The front body of a closed, uncooled 1.5 kW servo motor is needed, 600 a year. Heights count from its mounting face, behind which lies gear oil. The machine offers a 110 mm bore and four M8 threads on a 145 mm circle, with 184 mm of free width. The motor's stator is steel, 100 mm across, and its core lies from 39 to 80 mm, with windings 9 mm longer at each end. At the front a rim of the full 100 mm reaches down to 30 mm, where the stator stands on a shoulder of the body. It must hold 15 N m at peak torque and at 100 °C. A ball bearing 20 × 47 × 14 mm lies from 12 to 26 mm, clamped by a ring with four M3 screws on a 56 mm circle. An oil seal of 47 × 7 mm sits ahead of it. The rear body joins at 95 mm with a 100 mm spigot and four M4 screws at ±58 and ±29 mm.

With no fan, the stator's heat must leave through this body, so it is aluminium A356 and grips the stator directly. The stator is 0.125 mm larger than the 100 mm bore. Heated to 150 °C the housing opens by nearly 0.3 mm and drops over it. At 100 °C about 0.05 mm of grip remains, and a set screw in the side also keys the stator.

The body is 130 mm square at the flange and tapers by 1.1° a side, which leaves about 14 mm beside the stator, and has flutes in its corners that let a key reach the M8 screws. It is sand-cast with a core through the bore.

The front wall carries the bearing from inside and the seal from outside, with a 9 mm shoulder between them. The bearing stands 2 mm proud of its seat, so that the ring clamps it. A 4 mm spigot centres the motor, and an O-ring groove round it keeps the oil in. The bearing seat and the stator's bore are turned in one clamping to keep the rotor central in the stator, and the spigot is then turned with the body centred on that bore.

CAD program (build123d, mm):

```python
"""Wrist stator housing."""

import math
from collections import namedtuple
from build123d import *

STOCK = 3
DRAFT = 1.5
LEAD_IN = 0.8
DRILL_POINT = 140
SNUG = 0.01
CLOSE = 0.02
PITCH = {3: 0.5, 4: 0.7, 5: 0.8, 6: 1, 8: 1.25, 10: 1.5, 12: 1.75, 16: 2, 20: 2.5}
CLEARANCE = {3: 3.4, 4: 4.5, 5: 5.5, 6: 6.6, 8: 9, 10: 11, 12: 13.5, 16: 17.5, 20: 22}
GROOVE_WIDTH = 4
GROOVE_DEPTH = 2.4
Motor = namedtuple("Motor", "side circle bolt flange pilot seal stator rotor stack joint cap length front rear nose reach key tie tie_at brake brake_length resolver retainer circlip wave lead lead_hole")
SMALL = Motor(130, 145, 8, 14, 110, 119, 100, 72, 41, 95, 155, 185, (20, 47, 14), (15, 35, 11), 16, 40, (5, 5), 4, (58, 29), 76, 36, 37, (63, 56, 3), (19, 1.2), (3, 0.4, 3), 2.6, 9)
X, Y, Z, ORIGIN = Vector(1, 0, 0), Vector(0, 1, 0), Vector(0, 0, 1), Vector(0, 0, 0)
SIDES = (-1, 1)
CUT = Mode.SUBTRACT


def polar(radius, angle):
    return radius * math.cos(math.radians(angle)), radius * math.sin(math.radians(angle))


def bolt_circle(d, count, centre=ORIGIN, plane=Plane.XY, start=0.5):
    """Evenly spaced points, the first of them start pitches round from the plane's x."""
    spots = [polar(d / 2, (k + start) * 360 / count) for k in range(count)]
    return [Vector(centre) + plane.x_dir * u + plane.y_dir * v for u, v in spots]


def rounded(*corners):
    """A polygon through corners (u, v) or (u, v, radius)."""
    points, edges, ends = [Vector(*c[:2]) for c in corners], [], []
    for k, (corner, p) in enumerate(zip(corners, points)):
        if not any(corner[2:]):
            ends.append((p, p))
            continue
        back, on = (points[k - 1] - p).normalized(), (points[(k + 1) % len(points)] - p).normalized()
        half, radius = math.acos(back.dot(on)) / 2, corner[2]
        ends.append((p + back * (radius / math.tan(half)), p + on * (radius / math.tan(half))))
        edges.append(Edge.make_three_point_arc(ends[-1][0], p + (back + on).normalized() * (radius / math.sin(half) - radius), ends[-1][1]))
    return Face(Wire(edges + [Edge.make_line(ends[k - 1][1], ends[k][0]) for k in range(len(ends))]))


def oblong(width, height, radius, u=0, v=0):
    return rounded(*[(u + a * width / 2, v + b * height / 2, radius) for a, b in ((1, -1), (1, 1), (-1, 1), (-1, -1))])


def round_off(solid, plane, levels, radius):
    """Rounds the edges that lie in the given levels over a plane; a negative radius bevels them."""
    rims = [e for e in solid.edges() for level in levels if all(abs(plane.to_local_coords(e @ t).Z - level) < 0.01 for t in (0, 0.5, 1))]
    return solid.fillet(radius, rims) if radius > 0 else solid.chamfer(-radius, None, rims) if radius else solid


def slab(outline, plane, low, high, edge=0):
    """An outline extruded between two levels, with both rims rounded."""
    return round_off(Solid.extrude(plane.offset(low) * outline, plane.z_dir * (high - low)), plane, (low, high), edge)


def pad(outline, plane, root, top, edge=0, draft=DRAFT):
    """An outline extruded with draft from its root, with the top rim rounded."""
    face = plane.offset(root) * outline
    face = face if face.normal_at().dot(plane.z_dir) * (top - root) > 0 else -face
    return round_off(Solid.extrude_taper(face, face.normal_at() * abs(top - root), draft), plane, (top,), edge)


def spun(profile, at=ORIGIN, way=Z):
    """A profile of (radius, height) or (radius, height, fillet) revolved about a line."""
    return Solid.revolve(Plane.XZ * rounded(*profile), 360, Axis.Z).moved(Location(Plane(Vector(at), z_dir=way)))


def bar(at, way, d, length):
    return Solid.make_cylinder(d / 2, length, Plane(Vector(at), z_dir=way))


Cut = namedtuple("Cut", "kind way at d depth inner point", defaults=[0, DRILL_POINT])


def facing(way, at, d, cored=0, stock=STOCK + 1):
    return Cut("face", way, [Vector(p) + way * stock for p in at], d, stock, cored)


def seat(way, at, d, depth, cored=0):
    """A bore that fits, with a lead-in."""
    return Cut("seat", way, at, d, depth, cored)


def spigot(way, at, d, height, clear):
    """Metal cleared from round a spigot, out to the diameter clear; at is its tip."""
    return Cut("spigot", way, at, clear, height, d)


def ring_groove(way, at, d):
    return Cut("groove", way, at, d + GROOVE_WIDTH, GROOVE_DEPTH, d - GROOVE_WIDTH)


def drilled(way, at, d, depth, point=DRILL_POINT):
    return Cut("drill", way, at, d, depth, 0, point)


def tapped(way, at, size, depth, pitch=0):
    return Cut("tap", way, at, size, depth, pitch or PITCH[size])


def pilot_hole(cut):
    """The drill under a tapped or reamed hole: its size and depth."""
    return (cut.d - cut.inner, cut.depth + 2 * cut.inner) if cut.kind == "tap" else (cut.d - 0.25, cut.depth + cut.inner) if cut.kind == "ream" else (cut.d, cut.depth)


def cutter(cut):
    """What a feature takes away, below z = 0."""
    if cut.kind == "land":
        return slab(oblong(*cut.d), Plane.XY, -cut.depth, 0)
    r, inner, floor = cut.d / 2, cut.inner / 2, -cut.depth
    if cut.kind in ("drill", "tap", "ream"):
        d, depth = pilot_hole(cut)
        step = [(r, floor), (d / 2, floor)] if d < cut.d else []
        return spun([(0, 1), (r, 1), *step, (d / 2, -depth), (0, -depth - d / 2 / math.tan(math.radians(cut.point / 2)))])
    return spun({
        "seat": [(0, 0.5), (r + LEAD_IN + 0.5, 0.5), (r, -LEAD_IN), (r, floor), (0, floor)],
        "spigot": [(inner - LEAD_IN, 0), (r, 0), (r, floor), (inner, floor), (inner, -LEAD_IN)],
        "bevel": [(inner - LEAD_IN - 0.5, 0.5), (r, 0.5), (r, floor)],
        "groove": [(inner, 0), (r, 0), (r, floor), (inner, floor)],
    }.get(cut.kind, [(0, 0), (r, 0), (r, floor), (0, floor)]))


def machine(cuts):
    """Takes a list of features out of the part that is being built."""
    tools = [(cutter(cut), cut) for cut in cuts]
    add([tool.moved(Location(Plane(Vector(p), x_dir=X if cut.kind == "land" else None, z_dir=cut.way))) for tool, cut in tools for p in cut.at], mode=CUT, clean=False)


def machined(blank, cuts):
    with BuildPart() as piece:
        add(blank)
        machine(cuts)
    return piece.part


MOTOR_WALL = 26
MOTOR_DRAFT = 1.1
STATOR_FOOT = MOTOR_WALL + 4
COIL_END = 9
RETAINER_FLOOR = MOTOR_WALL - 2


def motor_outline(m):
    """A square with a flute in each corner for the flange screws."""
    half, root = m.side / 2, polar(m.circle / 2, 45)[0] - m.bolt - 1
    corner = [(half, root - 4, 5), (root, root, m.bolt), (root - 4, half, 5)]
    return rounded(*[(*tuple(Vector(u, v).rotate(Axis.Z, 90 * k))[:2], r) for k in range(4) for u, v, r in corner])


def tie_screws(m, z):
    return [(a * m.tie_at[0], b * m.tie_at[1], z) for a in SIDES for b in SIDES]


def retainer_screws(m, z):
    return bolt_circle(m.retainer[1], 4, (0, 0, z))


def stator_housing_casting(m):
    with BuildPart() as housing:
        add(pad(oblong(m.side + 2, m.side + 2, m.bolt * 2), Plane.XY, m.flange, -STOCK))
        add(pad(motor_outline(m), Plane.XY, m.flange, m.joint + STOCK, draft=MOTOR_DRAFT))
        add(bar((0, 0, -4), Z, m.pilot + 2 * STOCK, 4))
        add(spun([(0, -5), (m.front[1] / 2 - 4, -5), (m.front[1] / 2 - 4, MOTOR_WALL), (m.stator / 2 - STOCK, MOTOR_WALL, 3), (m.stator / 2 - STOCK, 200), (0, 200)]), mode=CUT)
    return housing.part


def stator_housing_cuts(m):
    _, bearing, width = m.front
    return [
        spigot(-Z, [(0, 0, -4)], m.pilot - CLOSE, 4, m.side * 1.36), ring_groove(-Z, [ORIGIN], m.seal), seat(-Z, [(0, 0, -4)], bearing, 7, bearing - 8),
        drilled(-Z, bolt_circle(m.circle, 4), CLEARANCE[m.bolt], m.flange + 1),
        facing(Z, [(0, 0, m.joint)], m.side * 1.2, m.stator - 6), seat(Z, [(0, 0, m.joint)], m.stator, m.joint - STATOR_FOOT, m.stator - 6),
        facing(Z, [(0, 0, RETAINER_FLOOR)], m.retainer[0] + 2, bearing - 8), seat(Z, [(0, 0, RETAINER_FLOOR)], bearing - 2 * SNUG, RETAINER_FLOOR + width - MOTOR_WALL, bearing - 8),
        tapped(Z, tie_screws(m, m.joint), m.tie, 18),
    ]


def stator_key(m, radius):
    return Vector(0, -radius, sum(rotor_span(m)) / 2)


def stator_housing_holes(m):
    return [tapped(-Y, [stator_key(m, m.side / 2)], 6, (m.side - m.stator) / 2 + 3), tapped(Z, retainer_screws(m, RETAINER_FLOOR), m.retainer[2], 12)]


def rotor_span(m):
    return STATOR_FOOT + COIL_END, STATOR_FOOT + COIL_END + m.stack


m = SMALL

result = machined(stator_housing_casting(m), stator_housing_cuts(m) + stator_housing_holes(m))
```
